Background: a winch servo reads its shaft through a 4:1 gearbox, built as a separate unit. This is its body. Datum: output axis, Z 0 at the potentiometer's mounting face, X toward the lead.

- Potentiometer below Z 0: 12 mm across, 3.2 high, with a 6.4 mm wide tab toward +X. It must not turn under 20 N·mm, reached when it is forced against its stop.
- Gears up to 7.7 mm across, on the datum axis and on an idler 5.4 mm away at 145°, from Z 1.75 to 6.45. The idler's fixed pin is 1.2 × 8, foot at Z 0.
- Hairspring round the potentiometer's shaft: 7.4 mm coils, 1.5 high from Z 0.1. Its hook reaches 5.6 mm out at 80° and must be held.
- A cover closes it at Z 6.6. Two 1.6 mm screws come down at radius 5.9, at 30° and 270°, to Z 3.0.
- Room: side walls 17.5 mm apart, end wall at X 8.9, motor sleeve of radius 9.8 at X −19.2, circuit board at Z −5.7. On each side wall two upright ledges, 1 mm wide at X −7.2 and 2.4, stand 0.8 mm proud, which leaves 15.9 mm between them. Screw columns of radius 2.3 at X 7.7, Y ±7.5 fill the corners toward the lead.
- 10,000 a year.

Gear centres, spring anchor and potentiometer seat all have to agree, so one moulding in PA6-GF30 holds them. The glass keeps the centres steady, and every cavity opens either up or down.

Two joined chambers, 8.2 mm across at the top, leave about 0.2 mm round the gears. In their floor an 8 mm well takes the hairspring, and a notch at 80° grips its hook. The notch runs up to the top, so the spring drops in from above.

Below, an 11.9 mm pocket presses lightly on the potentiometer. A gap in its wall fits the tab, and that carries the torque. A screw hole beside the pocket lets a flanged screw clamp the cover and keep the potentiometer in.

The idler's pin is pressed into a 1.19 mm hole. A small peg on the top face works with that pin to locate the cover. The outer corners toward the lead are cut off by 3.9 mm.

The model, in FreeCAD:

```python
"""Feedback housing.

The brief's datum lies at X 10, Y 0, Z 14.3 here (OUTPUT_X, BOX_UNDER); the axes point the same way.
"""

import math
import FreeCAD as App
import Part
from FreeCAD import Vector

DRAFT = 0.5
DECK_UNDER = 21.9
PEG_PLAY = 0.03
SMALL_HOLE = 1.8
SMALL_PILOT = 1.3
LEAD_IN = 0.3
END_PLAY = 0.15
FEEDBACK_PINION, FEEDBACK_WHEEL = (0.3, 12, 0.2), (0.3, 24, -0.2)  # twice: 4:1


def centres(pinion, wheel):
    return pinion[0] * (pinion[1] + wheel[1]) / 2


OUTPUT_X = 10.0
BOX_WALL, BOX_GAP = 1.0, 0.3
HIGH_FACE, LOW_FACE = 1.8, 2.4
BOX_TOP = DECK_UNDER - BOX_WALL
HIGH_MESH_Z = BOX_TOP - END_PLAY - HIGH_FACE
LOW_MESH_Z = HIGH_MESH_Z - BOX_GAP - LOW_FACE
BOX_FLOOR = LOW_MESH_Z - 0.2
WELL_D, WELL_DEEP = 8.0, 1.75  # the hairspring lies in the floor, on the potentiometer's face
BOX_UNDER = BOX_FLOOR - WELL_DEEP
BOX_X, BOX_W, BOX_CHAMFER = (1.3, 17.4), 15.6, 3.9
CHAMBER_D = 8.2
POST_D = 3.4
IDLER_ANGLE, FIXING_R, FIXING_ANGLES = 145, 5.9, (30, 270)
BOX_PEG_ANGLE, BOX_PEG_D, BOX_PEG_POST = 330, 1.2, 2.6  # this peg and the idler's pin locate the cover
CLOSING_AT = (4.1, -5.0)
CLOSING_BOSS = 3.6
CLOSING_Z = BOX_TOP - 3.4
IDLER_PIN_D = 1.2
IDLER_PIN_PRESS = 0.01
POT_D, POT_HIGH, POT_PRESS = 12.0, 3.2, 0.1
POCKET_RIM = BOX_UNDER - POT_HIGH
POT_TAB_W = 6.4
STRIP_THICK, STRIP_BEND = 0.15, 0.7  # the bends' radius is to the middle of the strip
HAIR_TURNS = 7
HAIR_PITCH = 0.24
HAIR_START = 35
HOOK_ANGLE = 80
HOOK_LONG = 0.5
HAIR_R = STRIP_BEND / math.sin(math.radians(HAIR_START)) + STRIP_BEND
HOOK_R = HAIR_R + HAIR_TURNS * HAIR_PITCH + 2 * STRIP_BEND + HOOK_LONG


def polar(r, angle, about=(0, 0)):
    return about[0] + r * math.cos(math.radians(angle)), about[1] + r * math.sin(math.radians(angle))


OUTPUT_AT = (OUTPUT_X, 0)
IDLER_AT = polar(centres(FEEDBACK_PINION, FEEDBACK_WHEEL), IDLER_ANGLE, OUTPUT_AT)
BOX_PEG = polar(FIXING_R, BOX_PEG_ANGLE, OUTPUT_AT)
FIXINGS = [polar(FIXING_R, angle, OUTPUT_AT) for angle in FIXING_ANGLES]


def outline(corners, r, z):
    """Closed wire at z with corners of radius r, each given as its arc's centre, start angle and end angle."""
    arcs = [
        Part.ArcOfCircle(Part.Circle(Vector(x, y, z), Vector(0, 0, 1), r), math.radians(start), math.radians(end))
        for x, y, start, end in corners
    ]
    edges = []
    for arc, following in zip(arcs, arcs[1:] + arcs[:1]):
        edges.append(arc.toShape())
        edges.append(Part.LineSegment(arc.EndPoint, following.StartPoint).toShape())
    return Part.Wire(edges)


def rise(corners, r, z0, z1, lean):
    """Solid on a rounded outline from z0 to z1, narrowing by the draft angle "lean"."""
    end_r = r - abs(z1 - z0) * math.tan(math.radians(lean))
    return Part.makeLoft([outline(corners, r, z0), outline(corners, end_r, z1)], True, True)


def post(d, places, z0, z1, lean=0.0):
    """Round bosses or cored holes, d across at z0, that narrow by the draft angle "lean" toward z1."""
    high, way = abs(z1 - z0), Vector(0, 0, 1 if z1 > z0 else -1)
    if lean:
        end_r = d / 2 - high * math.tan(math.radians(lean))
        return [Part.makeCone(d / 2, end_r, high, Vector(x, y, z0), way) for x, y in places]
    return [Part.makeCylinder(d / 2, high, Vector(x, y, z0), way) for x, y in places]


def lead_in(d, places, z, way, size=LEAD_IN):
    """Chamfers for the mouths of holes that start at z and run up (way = 1) or down."""
    return post(d + 2 * size, places, z, z + way * (size + 0.1), 45)


def peg(d, places, z, high):
    """Locating pegs for holes d across, with a chamfered end."""
    straight = high - LEAD_IN
    end_d = d - PEG_PLAY - 2 * straight * math.tan(math.radians(DRAFT))
    return post(d - PEG_PLAY, places, z, z + straight, DRAFT) + post(end_d, places, z + straight, z + high, 30)


def box_plan(r):
    """Corners of the box, of radius r, with both corners at its +X end chamfered."""
    x0, x1, y1 = BOX_X[0] + r, BOX_X[1] - r, BOX_W / 2 - r
    tangent = r * math.tan(math.radians(22.5))
    chamfer_x = BOX_X[1] - BOX_CHAMFER - tangent
    chamfer_y = BOX_W / 2 - BOX_CHAMFER - tangent
    return [
        (x0, -y1, 180, 270),
        (chamfer_x, -y1, 270, 315),
        (x1, -chamfer_y, 315, 360),
        (x1, chamfer_y, 0, 45),
        (chamfer_x, y1, 45, 90),
        (x0, y1, 90, 180),
    ]


pocket = POT_D - POT_PRESS
housing = rise(box_plan(1.5), 1.5, BOX_UNDER, BOX_FLOOR, 1)
housing = housing.fuse(
    post(CHAMBER_D + 2 * BOX_WALL - 0.1, [IDLER_AT], BOX_UNDER, BOX_FLOOR, 1)
    + post(CHAMBER_D + 2 * BOX_WALL - 0.2, [OUTPUT_AT, IDLER_AT], BOX_FLOOR, BOX_TOP, DRAFT)
    + post(POST_D, FIXINGS, BOX_FLOOR, BOX_TOP, DRAFT)
    + post(BOX_PEG_POST, [BOX_PEG], BOX_FLOOR, BOX_TOP, DRAFT)
    + peg(BOX_PEG_D, [BOX_PEG], BOX_TOP, BOX_WALL - 0.1)
).removeSplitter()
housing = housing.cut(post(CHAMBER_D, [OUTPUT_AT, IDLER_AT], BOX_TOP, BOX_FLOOR, DRAFT))

# The hairspring's well, and the notch that its hook fills
housing = housing.cut(post(WELL_D, [OUTPUT_AT], BOX_FLOOR, BOX_UNDER, DRAFT))
notch_r = 0.3
notch_x = HOOK_R + 0.25 - notch_r
notch_y = (2 * STRIP_BEND + STRIP_THICK) / 2 - notch_r
notch = [
    (notch_r, -notch_y, 180, 270),
    (notch_x, -notch_y, 270, 360),
    (notch_x, notch_y, 0, 90),
    (notch_r, notch_y, 90, 180),
]
notch_low = Part.Face(outline(notch, notch_r, BOX_UNDER)).extrude(Vector(0, 0, WELL_DEEP))
notch_high = rise(notch, notch_r, BOX_FLOOR, BOX_TOP, -1)
for cutter in (notch_low, notch_high):
    cutter.rotate(Vector(0, 0, 0), Vector(0, 0, 1), HOOK_ANGLE)
    cutter.translate(Vector(*OUTPUT_AT, 0))
    housing = housing.cut(cutter)
housing = housing.fuse(post(CLOSING_BOSS, [CLOSING_AT], BOX_FLOOR, CLOSING_Z, 1)).removeSplitter()

# The potentiometer's pocket; the gap for its tab keeps it from turning, and the closing screw's flange keeps it in
housing = housing.fuse(
    post(POT_D + 2 * BOX_WALL + 0.2, [OUTPUT_AT], BOX_UNDER, POCKET_RIM, DRAFT)
    + post(CLOSING_BOSS, [CLOSING_AT], BOX_UNDER, POCKET_RIM, DRAFT)
).removeSplitter()
housing = housing.cut(post(pocket, [OUTPUT_AT], POCKET_RIM, BOX_UNDER))
housing = housing.cut(post(pocket + 0.3, [OUTPUT_AT], POCKET_RIM, POCKET_RIM + 2, 5))
tab_x = OUTPUT_X + POT_D / 4
tab_y = (POT_TAB_W + 0.25) / 2
tab_end_y = tab_y - POT_HIGH * math.tan(math.radians(1))
tab = Part.makePolygon([
    Vector(tab_x, -tab_y, POCKET_RIM),
    Vector(tab_x, tab_y, POCKET_RIM),
    Vector(tab_x, tab_end_y, BOX_UNDER),
    Vector(tab_x, -tab_end_y, BOX_UNDER),
    Vector(tab_x, -tab_y, POCKET_RIM),
])
housing = housing.cut(Part.Face(tab).extrude(Vector(POT_D / 2, 0, 0)))
housing = housing.cut(post(IDLER_PIN_D - IDLER_PIN_PRESS, [IDLER_AT], BOX_FLOOR, BOX_UNDER))
housing = housing.cut(lead_in(IDLER_PIN_D - IDLER_PIN_PRESS, [IDLER_AT], BOX_FLOOR, -1, 0.1))
housing = housing.cut(post(SMALL_PILOT, FIXINGS, BOX_TOP, BOX_UNDER))
housing = housing.cut(lead_in(SMALL_PILOT, FIXINGS, BOX_TOP, -1, 0.2))
housing = housing.cut(post(SMALL_HOLE, [CLOSING_AT], POCKET_RIM, CLOSING_Z))

result = housing.removeSplitter()
Part.show(result)
```
